A planer's motor drives its cutterhead by a belt at the machine's right side. A cover must keep fingers and chips out. Distances are from the cutterhead's axis and outward from the flat plate behind the belt, in mm.

1. The head's pulley is 61.6 across. The motor's is 28 across, 66 forward and 84.6 up; for tensioning it moves up to 5 further away or 4 nearer.
2. Pulleys and belt lie 1 to 17 outward, and the head's shaft ends at 19.3. The belt's back stands 2 above the pulleys.
3. Two M3 screws hold it: 91 forward and 54 up, and 36 back and 27 up.
4. An upright 16 mm spindle passes 102 forward, 20 outward.
5. With the cover on, the user must reach the head's shaft end with a 4 mm hex key.
6. Vibration and wood dust; 4,000 a year.

The cover follows the belt's own outline, because the spindle in front leaves no room for a box. Its outer wall runs 8 mm outside the pulleys, drawn for the motor at its furthest position. It passes the spindle by about 3 mm, and the belt's back keeps about 3.5 mm from the inside.

It is 22.5 mm deep with 2.2 mm walls. That leaves 1 mm between the end of the head's shaft and the inner face.

Polypropylene suits it: tough under vibration and simple to mould. The shape is an open cup with 1 degree of draft, parted at its rim, so a two-plate mould without slides makes it. Two ears at the rim, 2.5 mm thick with 3.4 mm holes, take the screws.

An 8 mm hole in line with the head lets the hex key through and is too small for a finger.

The part in FreeCAD (millimetres):

```python
"""Belt guard. x runs back and y up from the cutterhead's axis, z outward; the flat plate behind the belt lies at z = 197."""

import math
import FreeCAD as App
import Part
from FreeCAD import Vector

PULLEY_D = 61.6
MOTOR_PULLEY_D = 28
GUARD_X = (197, 219.5)
GUARD_OFF = 8
GUARD_SCREWS = [(-91, 54), (36, 27)]
TAKE_UP = 5
MOTOR_Y = -66
MOTOR_Z = 84.6


def polar(r, angle, about=(0, 0)):
    return about[0] + r * math.cos(math.radians(angle)), about[1] + r * math.sin(math.radians(angle))


def hull(circles, z):
    """The outline of a belt round circles (x, y, r), given anticlockwise, at height z."""
    turns = tangents(circles)
    edges = []
    for k, (x, y, r) in enumerate(circles):
        start = turns[k - 1]
        sweep = (turns[k] - start) % 360
        first, middle, last = [
            Vector(*polar(r, angle, (x, y)), z) for angle in (start, start + sweep / 2, turns[k])
        ]
        edges.append(Part.Arc(first, middle, last).toShape())
        x, y, r = circles[(k + 1) % len(circles)]
        edges.append(Part.LineSegment(last, Vector(*polar(r, turns[k], (x, y)), z)).toShape())
    return Part.Wire(edges)


def tangents(circles):
    pairs = zip(circles, circles[1:] + circles[:1])
    return [math.degrees(math.atan2(b[1] - a[1], b[0] - a[0]) - math.acos((a[2] - b[2]) / math.dist(a[:2], b[:2]))) for a, b in pairs]


KEY_HOLE_D = 8  # in line with the cutterhead
BELT_TURN = math.degrees(math.atan2(MOTOR_Z, MOTOR_Y))


def belt_line(out, z, longer=0):
    return hull([(0, 0, PULLEY_D / 2 + out), (*polar(longer, BELT_TURN, (MOTOR_Y, MOTOR_Z)), MOTOR_PULLEY_D / 2 + out)], z)


def guard_body(inset):
    top = GUARD_X[1] - inset
    draft = (top - GUARD_X[0]) * math.tan(math.radians(1))
    body = Part.makeLoft([
        belt_line(GUARD_OFF - inset, GUARD_X[0], TAKE_UP),
        belt_line(GUARD_OFF - inset - draft, top, TAKE_UP),
    ], True, True)
    rim = [edge for edge in body.Edges if edge.BoundBox.ZMin > top - 0.1]
    return body.makeFillet(3.5 - inset, rim)


ear_height = 2.5
guard = guard_body(0)
for at, toward in zip(GUARD_SCREWS, ((-62, 66), (20, 20))):
    ear = Part.Face(hull([(*at, 5.5), (*toward, 6)], GUARD_X[0])).extrude(Vector(0, 0, ear_height))
    guard = guard.fuse(ear)
guard = guard.cut(guard_body(2.2))

screw_holes = [Part.makeCylinder(3.4 / 2, ear_height, Vector(*at, GUARD_X[0])) for at in GUARD_SCREWS]
key_hole = Part.makeCylinder(KEY_HOLE_D / 2, 6, Vector(0, 0, GUARD_X[1] - 3))

result = guard.cut(screw_holes + [key_hole]).removeSplitter()
Part.show(result)
```
